On a hopping-leg rig, the load on the foot is adjusted by stacking weights on an M6 threaded rod that hangs under the boom, 160 mm behind the pivot; the leg hangs 570 mm in front of it. Adding or removing one of these weights should change the foot's load by about 15 g. The stack, closed by an M6 nut of 10 mm across flats, has 127 mm of rod for four weights, and a diameter of up to 50 mm stays clear of the stand. The weights are handled often, by hand, in a laboratory. Each rig has two, so six are made a year.

A step of 15 g at the foot means 15 x 570 / 160 = 53 g on the rod. Aluminium at 28 mm diameter and 32 mm length, less the bore, gives 50 g, or 14 g at the foot. The same cylinder in steel would weigh about 148 g and move the foot's load by 42 g, far too coarse. A thin steel disc would also reach 50 g, but this size is easier to hold. It fills the rod: four at 32 mm would need 128 mm, so one of the other weights has to be slightly shorter.

It is turned from bar, which suits six a year and needs no fixture. The 6.6 mm bore slides freely over M6 thread and still leaves the 10 mm nut a full seat. Both outer edges have a 1 mm chamfer, since people handle the weights.

The part in CadQuery (millimetres):

```python
"""Weight."""

import cadquery as cq

WEIGHT_D = 28
WEIGHT_L = 32
M6_HOLE = 6.6
WEIGHT_EDGE = 1


result = (
    cq.Workplane("XY")
    .circle(WEIGHT_D / 2)
    .extrude(WEIGHT_L)
    .faces("<Z or >Z")
    .edges()
    .chamfer(WEIGHT_EDGE)
    .faces(">Z")
    .workplane()
    .hole(M6_HOLE)
)
```
